- Outer bearing of a toy submarine's propeller shaft; it also backs the shaft's O-ring.
- Datum: aft end of the motor carrier's tube, positive aft.
- Tube: bore 2.9 mm, outside 4.8 mm. A rotating coupling inside it ends at −2.3 mm.
- Seal pocket in the tail: bore 2.4 mm from 5.2 mm on, with a funnel from 3 mm diameter starting at 4.6 mm.
- O-ring: cord 1.02 mm; its room starts at 6.2 mm. It tolerates a shaft 0.025 mm off centre.
- Shaft: stainless, 0.8 mm, 9,700 rpm in both directions.
- The carrier is pushed into the tail with this part already in it.
- Runs dry inside the hull, with some grease from the seal.
- 200,000 a year.

The seal only works if the shaft runs in the middle of its pocket, so the bearing locates in the pocket itself. The bush's nose is 2.43 mm, pressed into the 2.4 mm bore, and ends at 6.2 mm, where it backs the ring.

Acetal runs on steel with little friction, and the rubbing speed is modest: π × 0.8 × 9,700 / 60 = 0.41 m/s. The bore is 0.85 mm, so the shaft can move 0.025 mm off centre, just what the ring allows. Only the last 2.5 mm bears, right beside the seal. Ahead of that the bore widens and leads the shaft in.

A 2.95 mm spigot, 1.7 mm long, presses into the tube and stops 0.6 mm short of the coupling. A 4.2 mm flange takes the push on assembly. The injection mould parts at the flange's seat, so no flash runs along the spigot.

The part in build123d (millimetres):

```python
"""Seal retainer. Plain bearing of a stern shaft; its nose is pressed into the tail's gland, centres the shaft and backs the ring. z = 0 is the flange's seat."""

from math import radians, tan
from build123d import *

DRAFT = 1
LEAD_IN = 0.3
TAIL_END = 112.3
TAIL_ROOM = 107.2  # the tail is hollow to here; this, TAIL_END and TUBE_END are measured aft from the boat's bow
TUBE_BORE = 2.9
TUBE_END = 102.6
SEAL_POCKET = 2.4
SEAL_GROOVE = 1.6
GREASE_L = 1.2
GREASE_LIP = 0.7
STERN_GLAND_X = TAIL_END - GREASE_LIP - GREASE_L - SEAL_GROOVE  # the retainer's nose
RETAINER_D, RETAINER_T, RETAINER_L, RETAINER_TIGHT = 4.2, 0.8, 1.7, 0.05
RETAINER_BORE, RETAINER_BEARING, PILOT_TIGHT = 0.85, 2.5, 0.03  # its nose is pressed into the ring's pocket, so that it can't stand off centre


def slope(length, angle=DRAFT):
    return length * tan(radians(angle))


def turned(outline, axis="Z", at=(0, 0, 0)):
    """A solid of revolution from corners (radius, position along the axis), closed along the axis."""
    corners = [(0, outline[0][1]), *outline, (0, outline[-1][1])]
    with BuildPart() as solid:
        with BuildSketch(Plane.XZ if axis == "Z" else Plane.XY):
            with BuildLine():
                Polyline([p if axis == "Z" else p[::-1] for p in corners], close=True)
            make_face()
        revolve(axis=Axis.Z if axis == "Z" else Axis.X)
    return solid.part.moved(Pos(*at))


r, nose, end = (TUBE_BORE + RETAINER_TIGHT) / 2, (SEAL_POCKET + PILOT_TIGHT) / 2, STERN_GLAND_X - TUBE_END
bore, bearing, pilot = RETAINER_BORE / 2, end - RETAINER_BEARING, TAIL_ROOM - TUBE_END
with BuildPart() as bush:
    add(turned([(r - 0.1, -RETAINER_L), (r, LEAD_IN - RETAINER_L), (r, 0), (RETAINER_D / 2, 0), (RETAINER_D / 2, RETAINER_T),
                (nose + slope(pilot), RETAINER_T), (nose, pilot), (nose, end - 0.15), (nose - 0.15, end)]))
    add(turned([(bore + 0.3, -RETAINER_L), (bore + 0.08, bearing - 0.3), (bore, bearing), (bore, end)]), mode=Mode.SUBTRACT)

result = bush.part
```
